In a prosthetic hand, a finger blade and a flat spacer behind it are clamped 7 mm apart. This part fills that gap and leaves room for a moving link. Depths are from the blade's rear face.

- Pivot bush: 6.96 mm across, from depth 0 to 6.5.
- Cross bolt: 2.98 mm shank, 12.3 mm from the pivot. It brings up to 1.3 kN to the blade when the hand is forced open.
- Link: 3 mm thick, its eye 7 mm across, turning on a sleeve round the bolt between depths 3.7 and 7. It swings from 74° to 36° off the line from bolt to pivot, always on the thumb's side. Its edge comes within 5.5 mm of the pivot's centre.
- Greased, no seal.
- Yearly need: 400.

Only the pivot end can fill the whole 7 mm. At the bolt the link's eye needs 3.3 mm, so the boss there is 3.7 mm deep. If all of the 1.3 kN passes through its bore, it bears 1,300 / (3.7 × 2.98) = 118 MPa. The eye also rubs on the boss's face, so I choose C45 steel, milled and blackened.

The pivot boss has a radius of 5 mm, which clears the link by 0.5 mm at full opening. Beside the link it runs out in a small nose, turned 11° away from the link's side.

Against the blade, a 2 mm web spreads the clamping over the full drop shape, radius 5.6 at the pivot and 3.5 at the bolt. Behind the web the sides are waisted with 8 mm radii, which saves weight and suits a round cutter. Both holes are reamed in one setting, 7.0 and 3.0 mm.

CAD program (CadQuery, mm):

```python
"""Front spacer. z = 0 is the foot boss's rear face; the head boss is lower, to leave the link its gap."""

from math import acos, atan2, cos, degrees, dist, radians, sin
import cadquery as cq


def polar(radius, angle, about=(0, 0)):
    return (about[0] + radius * cos(radians(angle)), about[1] + radius * sin(radians(angle)))


def heading(start, end):
    return degrees(atan2(end[1] - start[1], end[0] - start[0]))


def apex(a, from_a, b, from_b):
    """The point at these distances from a and b, on the right of the way from a to b."""
    span = dist(a, b)
    return polar(from_a, heading(a, b) - degrees(acos((from_a**2 + span**2 - from_b**2) / (2 * from_a * span))), a)


FINE = 0.15  # lead-ins of the reamed holes
M3 = 3
FINGER_CRANK, FINGER_CRANK_ANGLE = 12.3, 116
BOLT_SPOT = polar(FINGER_CRANK, FINGER_CRANK_ANGLE)
FRONT_SPACER_T = 7
CARRIER_FOOT_R, CARRIER_HEAD_R = 5.6, 3.5
FRONT_SPACER_WEB, FOOT_BOSS_R, HEAD_BOSS_R, WAIST_R = 2, 5, 3.3, 8
WAIST_NOSE, WAIST_NOSE_R = (7.4, -11), 1  # where the waist ends beside the link: from the pivot, and degrees off the crank
LINK_GAP = 3.3
BUSH_SLEEVE = 7


def drop_outline(foot_r, head_r, length, toward, z=0):
    """A circle round the origin, a smaller one that way, and their tangents."""
    lean = degrees(acos((foot_r - head_r) / length))
    foot = [polar(foot_r, toward + turn) for turn in (lean, 180, -lean)]
    head = [polar(head_r, toward + turn, polar(length, toward)) for turn in (-lean, 0, lean)]
    return (
        cq.Workplane("XY", origin=(0, 0, z))
        .moveTo(*foot[0])
        .threePointArc(foot[1], foot[2])
        .lineTo(*head[0])
        .threePointArc(head[1], head[2])
        .close()
    )


def carrier_outline(z):
    """The drop shape round the finger shaft and the cross bolt."""
    return drop_outline(CARRIER_FOOT_R, CARRIER_HEAD_R, FINGER_CRANK, FINGER_CRANK_ANGLE, z)


def bore_through(spot, diameter, bottom, top, edge=FINE):
    """The cutter of a reamed hole with a lead-in at both ends."""
    r = diameter / 2
    return (
        cq.Workplane("XZ")
        .polyline([(0, bottom), (r + edge, bottom), (r, bottom + edge), (r, top - edge), (r + edge, top), (0, top)])
        .close()
        .revolve(360, (0, 0, 0), (0, 1, 0))
        .translate((spot[0], spot[1], 0))
    )


HEAD_BOSS_T = FRONT_SPACER_T - LINK_GAP


def waist_outline(z=0):
    """The front spacer's two bosses, and the waist that blends them."""
    foot, head = ((0, 0), FOOT_BOSS_R + WAIST_R), (BOLT_SPOT, HEAD_BOSS_R + WAIST_R)
    back, inner = apex(*foot, *head), apex(*head, *foot)
    foot_back, foot_inner = [polar(FOOT_BOSS_R, heading((0, 0), centre)) for centre in (back, inner)]
    head_back, head_inner = [polar(HEAD_BOSS_R, heading(BOLT_SPOT, centre), BOLT_SPOT) for centre in (back, inner)]
    return (
        cq.Workplane("XY", origin=(0, 0, z))
        .moveTo(*foot_inner)
        .threePointArc(polar(FOOT_BOSS_R, FINGER_CRANK_ANGLE + 180), foot_back)
        .threePointArc(polar(WAIST_R, FINGER_CRANK_ANGLE + 90, back), head_back)
        .threePointArc(polar(HEAD_BOSS_R, FINGER_CRANK_ANGLE, BOLT_SPOT), head_inner)
        .threePointArc(polar(WAIST_R, FINGER_CRANK_ANGLE - 90, inner), foot_inner)
        .close()
    )


def foot_boss():
    """Beside the link, the waist ends in a nose."""
    nose = drop_outline(FOOT_BOSS_R, WAIST_NOSE_R, WAIST_NOSE[0], FINGER_CRANK_ANGLE + WAIST_NOSE[1])
    return nose.extrude(LINK_GAP).intersect(waist_outline().extrude(LINK_GAP))


result = (
    carrier_outline(FRONT_SPACER_T - FRONT_SPACER_WEB)
    .extrude(FRONT_SPACER_WEB)
    .union(waist_outline(LINK_GAP).extrude(HEAD_BOSS_T))
    .union(foot_boss())
    .cut(bore_through((0, 0), BUSH_SLEEVE, 0, FRONT_SPACER_T))
    .cut(bore_through(BOLT_SPOT, M3, LINK_GAP, FRONT_SPACER_T))
)
```
